The cable from a robot's console plugs into the back of a wearable controller. People will step on that cable, and the circuit board behind the socket must never feel it. This part holds the socket and leads the pull into the back plate.

- Socket: M12 × 1 panel connector with 12 mm of mounting thread. Its axis runs parallel to the plate, 11 mm above it.
- Plate: 4 mm aluminium with two M4 threads, 12 mm to either side of the socket's axis and 6 mm behind the face on which the socket seats.
- Pull: 150 N along the axis, out of the socket.
- Room: 23 mm above the plate and 19 mm to either side of the axis.
- Quantity: 20 a year, used indoors.

A pull of 150 N, 11 mm above the plate, tips the block over its front edge with 1.65 Nm. The screws stand 6 mm behind that edge, so they share 275 N, little for two M4.

Size follows from the socket. A depth of 12 mm takes its whole thread, and 20 mm of height leaves 3 mm of metal above it. The width of 36 mm puts the two screws beside the thread. Their heads are sunk in 8 mm counterbores, which still leave 2 mm to the threaded hole. The counterbores stop 6 mm above the plate, so that an M4 × 10 screw fills the plate's 4 mm of thread and no more.

A plain rectangular block needs only a length of 6061 flat bar, sawn off, drilled and tapped.

CAD program (CadQuery, mm):

```python
"""Tether block. The origin lies on the socket's axis, in the face on which the socket seats.
z points out of the socket and y away from the plate, whose surface is at y = -11."""

import cadquery as cq

CLEAR = {2.2: 2.4, 3: 3.4, 4: 4.5}
TETHER_AXIS = 11
TETHER_BLOCK, TETHER_SCREWS, TETHER_SEAT = (36, 20, 12), (-12, 12), 6
TETHER_THREAD = 12
LINK_ROOM = 8

wide, high, deep = TETHER_BLOCK
screws = [(-deep / 2, x) for x in TETHER_SCREWS]

result = (
    cq.Workplane("XY", origin=(0, -TETHER_AXIS, -deep))
    .box(wide, high, deep, centered=(True, False, False))
    .faces(">Z")
    .workplane(origin=(0, 0, 0))
    .hole(TETHER_THREAD)
    .copyWorkplane(cq.Workplane("ZX", origin=(0, high - TETHER_AXIS, 0)))
    .pushPoints(screws)
    .cboreHole(CLEAR[4], LINK_ROOM, high - TETHER_SEAT)
)
```
